On top of a mower's chassis, this housing keeps camera, vision board and the inner ends of the charging contacts dry under water jets. From the ground under the rear axle, the chassis cover lies at 186 with a 3 mm foam gasket round a 189 x 111 neck that is centred 113 ahead and ends at 197, two 5 mm dowels at (±108, 88 ahead), and ten screw bosses up to 188 at (±82, 280), (±109, 135), (±95, 25), (±44, 182) and (±28, 44 ahead). A roof closes it above with six screws at (±52, 335 ahead), (±53, 195 ahead) and (±52, 20 behind), on a 2 x 4 mm foam strip. The roof's underside lies at 241 over the first pair of screws and at 217 over the others, and a pit in the roof drains through this housing at 37 to the left and 10 behind, sealed by an 8 x 2 O-ring. All sixteen screws are 3.9 mm, with a captive O-ring under the head. An 88 x 46 sensor window, bonded from inside by a 96 x 50.5 flange, looks forward at 217, tilted 15° down, and an 84 x 90 board lies at 198, 278 ahead. On each side a 4 mm contact rod, the charging rail, is bent to a U that stands outside at 132 from the middle; its legs enter at 230, 353 and 254 ahead, and are glued into their holes. 30,000 a year.

The housing is a tray, open to the roof, with 3 mm walls and floor. PC-ABS comes out of the mould glossy and keeps the floor and rim stiff over the seals. Injection moulding needs slides only at the front, for the window, and at the sides, for the contact rods. The fin that fills each rod's bend is up to 19 mm deep, and without draft it would drag in its slide. So its top, bottom and ends lean by 0.5°, which thins it from 3 mm at the wall to 2.6 at its edge.

The front wall leans forward by 15°, so the window lies flat against it. But the opening is cut level through the leaning wall. Centred on the window, it would let the window's flange lap the wall by only 0.4 mm at the bottom, against 1.9 at the top: too little for a bond that must keep jets out. So the opening's lower edge stands 0.8 mm higher, which makes that lap 1.2 mm and still leaves 0.25 mm under the window. The floor stands at 188 and presses the gasket from 3 to 2 mm. A raised rim round the neck opening stiffens the floor there, and four of the ten screws hold down the gasket's long sides. One dowel hole is round and the other a slot, so the part is located without being forced.

A 1 mm lip stands outside the roof's foam strip and shields it from jets. Six posts take the roof screws. Ribs inside take the nuts of the rods. The louvres beside the window are only 1.6 deep, so the wall stays closed.

The part in FreeCAD (millimetres):

```python
"""Head. Origin on the ground under the rear axle; +x is the mower's left, y points to the tail, so ahead is -y, and z is up."""

import math
import FreeCAD as App
import Part
from FreeCAD import Vector

WALL = 3
SIDES = (1, -1)
ROOF_EDGE = [
    Vector(0, -385, 245),
    Vector(35, -385, 245),
    Vector(68, -385, 245),
    Vector(91, -385, 245),
    Vector(104, -375, 244),
    Vector(111, -356, 242),
    Vector(121, -330, 239),
    Vector(130, -305, 237),
    Vector(128, -276, 237),
    Vector(126, -230, 237),
    Vector(124, -180, 237),
    Vector(123, -142, 237),
    Vector(122, -116, 237),
    Vector(122, -98, 237),
    Vector(121, -80, 237),
    Vector(121, -60, 237),
    Vector(120, -38, 237),
    Vector(119, -12, 238),
    Vector(118, 12, 239),
    Vector(113, 33, 241),
    Vector(100, 58, 245),
    Vector(87, 78, 248),
    Vector(73, 85, 249),
    Vector(53, 86, 249),
    Vector(27, 86, 249),
    Vector(0, 86, 249),
]
RECESS_Z = 244
HEAD_Z, HEAD_INSET, HEAD_SEAL, FACE_LEAN = 188, 1.5, 2.25, 15
SEAL_LIP = 1
LIP_GAP = 0.3
HEAD_LEAN = [FACE_LEAN] * 4 + [11, 5, 3] + [1.5] * 19  # degrees, point by point
BIG_CLEAR, BIG_PILOT, BIG_BOSS = 4.4, 3.2, 8.5
SMALL_PILOT = 2.4
SMALL_BOSS = 6.5
DRAFT = 1
ROOT = 1.5  # radius of the inside corners between walls
DOWEL_D, DOWEL_PLAY, DOWEL_SLOT = 5, 0.1, 1.2  # one dowel of each pair lies in a slot
HEAD_DOWEL = (108, -88)
NECK_W, NECK_L, NECK_Y, NECK_TOP, NECK_RIM = 184, 106, -113, 197, 2.2
HEAD_SCREWS = [(82, -280), (109, -135), (95, -25), (44, -182), (28, -44)]  # the last two pairs hold the neck gasket's long runs down
DRAIN_AT = (37, 10)
FACE_Y, FACE_Z = ROOF_EDGE[0].y + HEAD_INSET, ROOF_EDGE[0].z - HEAD_SEAL  # the front face at the height of the foam strip's seat
WINDOW_W, WINDOW_H, WINDOW_Z = 88, 46, 217
SLOTS, SLOT_PITCH, SLOT_H, SLOT_Z, SLOT_X = 6, 5.6, 2.6, 202, (57, 94, 88)  # x: inner end, outer end at the bottom and at the top
RAIL_D = 4
RAIL_X = 132
RAIL_Z = 230
RAIL_LEGS = [(-353, 96), (-254, 114)]  # y of each leg, x of the rib that it is bolted to
RAIL_PAD, RAIL_SEAM = (115, 13, 227.5), (0.8, 0.5)  # length, height and middle of the pad round each rail; width and depth of its seam
PIT_Z = 220
ROOF_SCREWS = [(52, -335, RECESS_Z), (53, -195, PIT_Z), (52, 20, PIT_Z)]
ROOF_POST = BIG_BOSS + 0.5
VISION_AT = (0, -278, 198)
VISION_HOLES = [(x, y) for x in (-37, 37) for y in (-40, 40)]


def tan(degrees):
    return math.tan(math.radians(degrees))


def flipped(p):
    return Vector(-p.x, p.y, p.z)


def spline(poles):
    """A clamped, uniform cubic spline."""
    spans = len(poles) - 3
    curve = Part.BSplineCurve()
    curve.buildFromPolesMultsKnots(poles, [4] + [1] * (spans - 1) + [4], [float(k) for k in range(spans + 1)], False, 3)
    return curve.toShape()


def outline(points):
    """The closed, symmetric cubic spline of a control polygon."""
    ends = []
    for a, b in (points[:2], points[:-3:-1]):
        p = (a * 2 + b) * (1 / 3)
        ends.append([Vector(0, p.y, p.z), p])
    poles = [*ends[0], *points[1:-1], *ends[1][::-1]]
    return Part.Wire([spline(poles), spline([flipped(p) for p in poles[::-1]])])


def hull(*runs):
    """The solid lofted through outlines. Each run is one smooth band, creased against the next; the flat first and last outlines are capped."""
    bands = [runs[0], *([a[-1], *b] for a, b in zip(runs, runs[1:]))]
    faces = [Part.Face(outline(r)) for r in (runs[0][0], runs[-1][-1])]
    for band in bands:
        if len(band) > 1:
            faces += Part.makeLoft([outline(r) for r in band], False, len(band) == 2, False, 8).Faces
    skin = Part.makeCompound(faces)
    skin.sewShape()
    return Part.makeSolid(skin.Shells[0])


def faceted(*rings):
    """The solid with a straight band from each outline to the next."""
    return hull(*([r] for r in rings))


def ways(ring):
    """The direction of an outline at each of its points."""
    around = [flipped(ring[1]), *ring, flipped(ring[-2])]
    return [((b - p).normalize() + (p - a).normalize()).normalize() for a, p, b in zip(around, ring, around[2:])]


def inset(ring, by, up=0.0):
    """An outline moved inward in plan, and up."""
    return [p + Vector(-w.y, w.x, 0).normalize() * by + Vector(0, 0, up) for p, w in zip(ring, ways(ring))]


def cove(before, corner, after, r=ROOT):
    """Four outlines that round the crease at an outline, between its neighbours."""
    start, end = ([p + (q - p).normalize() * r for p, q in zip(corner, side)] for side in (before, after))
    return [[a * (1 - t) ** 2 + p * (2 * t * (1 - t)) + b * t**2 for a, p, b in zip(start, corner, end)] for t in (0, 1 / 3, 2 / 3, 1)]


def head_wall(heights, depth=0.0):
    """The head's outline at the given heights, depth behind its face."""
    top = inset(ROOF_EDGE, HEAD_INSET + depth, -HEAD_SEAL)
    return [Vector(p.x, p.y, z) + Vector(-w.y, w.x, 0).normalize() * ((p.z - z) * tan(lean)) for p, w, z, lean in zip(top, ways(ROOF_EDGE), heights, HEAD_LEAN)]


def head_at(z, depth=0.0):
    return head_wall([z] * len(ROOF_EDGE), depth)


def both(points):
    """The points on the left side and their mirror images."""
    return [(s * x, y) for x, y in points for s in SIDES]


def cone(d, z0, z1, draft=0.6):
    h = abs(z1 - z0)
    return Part.makeCone(d / 2, d / 2 - h * tan(draft), h, Vector(0, 0, z0), Vector(0, 0, math.copysign(1, z1 - z0)))


def pin(d, z0, z1):
    return Part.makeCylinder(d / 2, abs(z1 - z0), Vector(0, 0, min(z0, z1)))


def pilot(d, z0, z1):
    """A screw's pilot hole, with a lead-in at its mouth z0."""
    way = math.copysign(1, z1 - z0)
    return turned([(0, z0 - way), (d / 2 + 0.5, z0 - way), (d / 2 + 0.5, z0), (d / 2, z0 + way * 0.5), (d / 2 - abs(z1 - z0) * tan(0.5), z1), (0, z1)])


def oblong(w, l, r, z):
    """A rectangle with round corners, at height z."""
    x, y = w / 2 - r, l / 2 - r
    corners = [Vector(x, y, z), Vector(-x, y, z), Vector(-x, -y, z), Vector(x, -y, z)]
    if not r:
        return Part.makePolygon(corners + corners[:1])
    arcs = [Part.makeCircle(r, c, Vector(0, 0, 1), 90 * k, 90 * k + 90) for k, c in enumerate(corners)]
    edges = []
    for a, b in zip(arcs, arcs[1:] + arcs[:1]):
        edges += [a, Part.makeLine(a.valueAt(a.LastParameter), b.valueAt(b.FirstParameter))]
    return Part.Wire(edges)


def pad(w, l, r, z0, z1, draft=DRAFT):
    """An oblong, extruded from z0 to z1 with draft."""
    by = abs(z1 - z0) * tan(draft)
    return Part.makeLoft([oblong(w, l, r, z0), oblong(w - 2 * by, l - 2 * by, r - by if r else 0, z1)], True, True)


def slab(w, l, r, z0, z1):
    return Part.Face(oblong(w, l, r, z0)).extrude(Vector(0, 0, z1 - z0))


def rib(a, b, z0, z1, t=2.2):
    """A rib from a to b in plan."""
    angle = math.degrees(math.atan2(b[1] - a[1], b[0] - a[0]))
    solid = pad(math.dist(a, b), t, 0, z0, z1, 0.6).rotated(Vector(0, 0, 0), Vector(0, 0, 1), angle)
    return solid.translated(Vector((a[0] + b[0]) / 2, (a[1] + b[1]) / 2, 0))


def turned(profile):
    """A profile (r, z), revolved about z."""
    points = [Vector(r, 0, z) for r, z in profile]
    return Part.Face(Part.makePolygon(points + points[:1])).revolve(Vector(0, 0, 0), Vector(0, 0, 1), 360)


def ahead(solid, x, z):
    """A feature turned from z to -y, at x and z."""
    return solid.rotated(Vector(0, 0, 0), Vector(1, 0, 0), 90).translated(Vector(x, 0, z))


def aside(solid, s, y, z):
    """A feature turned from z to the side s, at y and z; its width becomes its height."""
    return solid.rotated(Vector(0, 0, 0), Vector(0, 1, 0), s * 90).translated(Vector(0, y, z))


def place(solid, spots):
    """Copies of a feature, one at each spot."""
    return [solid.translated(Vector(x, y, 0)) for x, y in spots]


def boss(part, spots, z0, z1, floor):
    """Screw bosses from z0 to z1, cored from their tips to the floor."""
    part = part.fuse(place(cone(SMALL_BOSS + 2 * abs(z1 - z0) * tan(0.6), z0 - math.copysign(0.5, z1 - z0), z1), spots))
    return part.cut(place(pilot(SMALL_PILOT, z1, floor), spots))


def post(part, spots, under, top, d, hole, depth):
    """Tall posts on a floor whose underside is at `under`: cored from below, with a blind hole in the top."""
    foot = d + 2 * (top - under) * tan(1.5)
    part = part.fuse(place(cone(foot, under + 0.5, top, 1.5), spots))
    part = part.cut(place(cone(foot - 4.6, under - 1, top - depth - 2.5, 1.5), spots))
    return part.cut(place(pilot(hole, top, top - depth), spots))


def long_cone(d, z0, z1, draft=0.6, slot=DOWEL_SLOT):
    """A cone drawn out along x into a slot."""
    return pad(d + slot, d, d / 2 - 0.2, z0, z1, draft)


def dowel_holes(at, z0, z1, more=0.0):
    """A round on the left and a slot on the right, for a pair of dowels; grown by more."""
    d = DOWEL_D + DOWEL_PLAY + 2 * more
    return place(cone(d + 0.1, z0, z1), [at]) + place(long_cone(d + 0.1, z0, z1), [(-at[0], at[1])])


def head_openings():
    """What passes through the head's wall: the sensor window and the rail holes."""
    # The window's opening is level in a leaning wall, so its lower edge is raised by 0.8 to give the flange its lap
    window = ahead(pad(WINDOW_W + 1.2, WINDOW_H, 1, -FACE_Y + 4, -FACE_Y - 22, 0.6), 0, WINDOW_Z + 0.4)
    rails = [aside(cone(RAIL_D + 0.8, 140, x - 1, 0.3), s, y, RAIL_Z) for s in SIDES for y, x in RAIL_LEGS]
    return [window, *rails]


def neck_opening(z0, z1, more=0.0):
    """The hole in the head's floor that the cover's neck rises through, grown by more."""
    return pad(NECK_W + 6.3 + 2 * more, NECK_L + 6.3 + 2 * more, 13 + more, z0, z1).translated(Vector(0, NECK_Y, 0))


def make_head():
    floor, top = HEAD_Z + WALL, head_wall([p.z - LIP_GAP for p in ROOF_EDGE])
    rebate = [inset(ROOF_EDGE, HEAD_INSET + by, -down) for by, down in ((SEAL_LIP - 0.05, LIP_GAP), (SEAL_LIP, HEAD_SEAL), (WALL, HEAD_SEAL))]
    (front, _), (back, _) = RAIL_LEGS
    room = faceted(head_at(HEAD_Z + 1, WALL / 2), head_at(RAIL_Z + 6, WALL / 2))
    root = cove(rebate[-1], head_at(floor, WALL), head_at(floor, 2 * WALL))
    part = hull(*([r] for r in (head_at(HEAD_Z), top, *rebate, root[0])), root[1:])

    # A seam runs round the pad of each charging rail
    (length, height, middle), (width, depth) = RAIL_PAD, RAIL_SEAM
    seam = slab(height, length, 3, 90, RAIL_X + 5).cut(slab(height - 2 * width, length - 2 * width, 3 - width, 89, RAIL_X + 6))
    behind_seams = faceted(head_at(floor, depth), head_at(RAIL_Z + 6, depth))
    part = part.cut([aside(seam, s, (front + back) / 2, middle).cut(behind_seams) for s in SIDES])

    # A fin fills each charging rail; ribs inside take its nuts
    behind_fins = faceted(head_at(RAIL_Z - 5, WALL / 2), head_at(RAIL_Z + 4, WALL / 2))
    for s in SIDES:
        # The slide draws along x, so the fin's top, bottom and ends lean by 0.5 degrees
        taper = aside(pad(WALL, back - front - RAIL_D - 0.2, 0, RAIL_X - 24, RAIL_X, 0.5), s, (front + back) / 2, RAIL_Z + 0.5)
        blank = slab(40, back - front - RAIL_D, 2.5, RAIL_Z - 2, RAIL_Z + 3).translated(Vector(s * (RAIL_X - RAIL_D / 2 - 20), (front + back) / 2, 0))
        part = part.fuse(taper.common(blank).cut(behind_fins))
        for y, x in RAIL_LEGS:
            part = part.fuse(rib((s * (x + 1.2), y - 4.5), (s * (x + 1.2), y + 4.5), floor - 0.5, RAIL_Z + 5, 3.2))
            part = part.fuse([rib((s * (x + 1.3), y + v), (s * (x + 25), y + v), floor - 0.8, RAIL_Z + 3, 2.8).common(room) for v in (-4, 4)])
        # Two cheeks keep the ring terminal from turning with its nut
        y, x = RAIL_LEGS[1]
        part = part.fuse([rib((s * (x + 1), y + v), (s * (x - 5.5), y + v), floor - 0.7, RAIL_Z - 5, 2.4) for v in (-2.95, 2.95)])
    part = part.cut(head_openings())

    # The louvres are blind, so the head stays sealed
    inner, low, high = SLOT_X
    slots, behind_slots = [], faceted(head_at(floor, 1.6), head_at(FACE_Z - 8, 1.6))
    for k in range(SLOTS):
        z, outer = SLOT_Z + k * SLOT_PITCH, low + (high - low) * k / (SLOTS - 1)
        slot = pad(outer - inner, SLOT_H + 0.2, 1.2, -FACE_Y, -FACE_Y - 30, 0.6)
        slots += [ahead(slot, s * (inner + outer) / 2, z).cut(behind_slots) for s in SIDES]
    part = part.cut(slots)

    # Floor: neck with a rim that stiffens it over the gasket, screws, sockets for the dowels, posts and the pit's drain
    part = part.fuse(neck_opening(floor - 0.5, NECK_TOP, NECK_RIM))
    part = part.cut(neck_opening(NECK_TOP + 1, HEAD_Z - 1))
    part = part.cut(place(pin(BIG_CLEAR, HEAD_Z - 1, floor + 1), both(HEAD_SCREWS)))
    part = part.fuse(dowel_holes(HEAD_DOWEL, floor - 0.5, HEAD_Z + 7, 2))
    part = part.cut(dowel_holes(HEAD_DOWEL, HEAD_Z - 1, HEAD_Z + 5))
    for x, y, z in ROOF_SCREWS:
        part = post(part, both([(x, y)]), HEAD_Z, z - WALL, ROOF_POST, BIG_PILOT, 13)
    part = boss(part, [(VISION_AT[0] + x, VISION_AT[1] + y) for x, y in VISION_HOLES], floor, VISION_AT[2], VISION_AT[2] - 8.5)
    part = part.fuse(place(cone(15.4, floor - 0.5, PIT_Z - WALL), [DRAIN_AT]))
    part = part.cut(place(cone(12.6, PIT_Z - WALL + 0.3, PIT_Z - WALL - 1.55, DRAFT), [DRAIN_AT]))  # seat of an O-ring 8 x 2
    part = part.cut(place(cone(7.6, HEAD_Z - 1, PIT_Z), [DRAIN_AT]))
    return part.removeSplitter()


result = make_head()
Part.show(result)
```
